One M5 bolt holds a 2.6 kg rover under its lander. This part is the rover's half of the seat. Zero is the aluminium beam it stands on; up is toward the lander, mm.

- Lander's mate: a 90-degree male cone, 24 across at the seat's top face, with four keys at right angles, two of them in line with the beam's reamed holes, 31 across their ends, for slots 5 wide and 3 deep.
- Top face at 18.7, in a lid opening of 32; the rover's air must escape there at launch.
- Beam: 3 thick with a 14 hole; two reamed 4.05 holes 23 apart; four 2.7 holes on a 25 circle, at 45 degrees to them. M2.5 screws come from below, through the release nut's flange, and reach 4 above zero.
- The nut's boss fills the hole's lower 1.2.
- On release the rover drops off the bolt, which must not jam.
- Launch: 2.2 kN along the bolt; 1,080 N sideways, 56 from the axis.

Three a year.

The seat, its pilot and the bolt's bore must share one axis, so I turn it from 6061 and then mill the keyways. Anodising hardens the cone that the mate leaves.

It is 31 mm across, which leaves 0.5 mm round it in the lid to vent the body. The bore is 10 mm, twice the bolt, so the bolt can't cock in it as the rover drops. A pilot 13.96 mm across and 1.5 mm long centres it in the beam and clears the nut's boss.

Sideways launch load twists it with 1,080 N x 56 mm = 60 N m. Spread over four keyways at about 12.5 mm radius that is 1.2 kN each, some 80 MPa on their flanks. Two 4 mm dowels, pressed in here and slipped into the beam, pass the twist on at about 140 MPa in this part; 6061 yields near 275.

Four blind M2.5 threads, 6 mm deep, take the screws from below.

The part in build123d (millimetres):

```python
"""Hold-down cone.  Its bore is twice the M5 bolt, which therefore can't cock in it
as the rover falls. The gap round it vents the shell"""

import math
from build123d import *

HEIGHT = 105
BELLY = 75
TOP = BELLY + HEIGHT
BREAK = 0.3  # lead-in chamfers and broken edges
PITCH = {1.6: 0.35, 2: 0.4, 2.5: 0.45, 3: 0.5, 4: 0.7, 5: 0.8}
POINT = 1 / math.tan(math.radians(59))  # height of a drill's point for its radius
LID_T = 1
RIM_T = 1.5
LID_Z = TOP + RIM_T
FIT = 0.04
STRAP_T = 1
GAP_PAD_T = 2.5
GAP_PAD_SQUEEZE = 0.8
RAIL_TOP = LID_Z - (GAP_PAD_T - GAP_PAD_SQUEEZE) - STRAP_T  # the beam's top: a heat strap and a squeezed gap pad fill the room between it and the lid
BEAM_H = 18
BEAM_FLOOR = 3
BEAM_Z = RAIL_TOP - BEAM_H
CONE_D, CONE_MOUTH_D, CONE_BORE, CONE_PILOT_D, CONE_PILOT_L, CONE_PCD, CONE_THREAD_L = 31, 24, 10, 14, 1.5, 25, 6
CONE_DEPTH, KEYWAY_W, KEYWAY_DEPTH = (CONE_MOUTH_D - CONE_BORE) / 2, 5, 3
DOWEL_D = 4
DOWEL_PITCH = 23
DOWEL_HOLE_L = 6
REAM_ROOM = 1
DOWEL_SEAT_D, DOWEL_DRILL = DOWEL_D - 0.01, DOWEL_D - 0.2
CONE_H = LID_Z + LID_T - BEAM_Z - BEAM_FLOOR
UP = (Align.CENTER, Align.CENTER, Align.MIN)
DOWN = (Align.CENTER, Align.CENTER, Align.MAX)


def ring_of(pcd, count, start):
    return [(pcd / 2 * math.cos(a), pcd / 2 * math.sin(a)) for a in (math.radians(start + k * 360 / count) for k in range(count))]


CONE_HOLES = ring_of(CONE_PCD, 4, 45)
DOWEL_HOLES = ring_of(DOWEL_PITCH, 2, 0)
FLIP = Rot(0, 180, 0)


def section(*points, plane=Plane.XZ):
    """A closed outline; on XZ its points are (radius, z) of a turned piece."""
    with BuildSketch(plane) as sketch:
        with BuildLine():
            Polyline(*points, close=True)
        make_face()
    return sketch.sketch


def tapped(d, depth):
    """Half section of a blind tapped hole below z = 0, with its tapping hole and the drill's point."""
    r, drilled = (d - PITCH[d]) / 2, depth + 3 * PITCH[d]
    return section((0, 0), (d / 2, 0), (d / 2, -depth), (r, -depth), (r, -drilled), (0, -drilled - r * POINT))


def blind_thread(d, depth):
    with BuildPart() as hole:
        revolve(tapped(d, depth), Axis.Z)
    return hole.part


outer, pilot, mouth, bore = CONE_D / 2, (CONE_PILOT_D - FIT) / 2, CONE_MOUTH_D / 2, CONE_BORE / 2
with BuildPart() as cone:
    revolve(section((bore, -CONE_PILOT_L), (pilot - BREAK, -CONE_PILOT_L), (pilot, BREAK - CONE_PILOT_L), (pilot, 0), (outer, 0), (outer, CONE_H - BREAK),
                    (outer - BREAK, CONE_H), (mouth, CONE_H), (bore, CONE_H - CONE_DEPTH)), Axis.Z)
    with Locations((0, 0, CONE_H)), PolarLocations(0, 2, angular_range=180):
        Box(CONE_D + 2, KEYWAY_W, KEYWAY_DEPTH, align=DOWN, mode=Mode.SUBTRACT)
    thread = blind_thread(2.5, CONE_THREAD_L)
    with Locations(*[Pos(*at) * FLIP for at in CONE_HOLES]):
        add(thread, mode=Mode.SUBTRACT)
    with Locations(*DOWEL_HOLES):
        Cylinder(DOWEL_SEAT_D / 2, DOWEL_HOLE_L, align=UP, mode=Mode.SUBTRACT)
        Cylinder(DOWEL_DRILL / 2, DOWEL_HOLE_L + REAM_ROOM, align=UP, mode=Mode.SUBTRACT)

result = cone.part
```
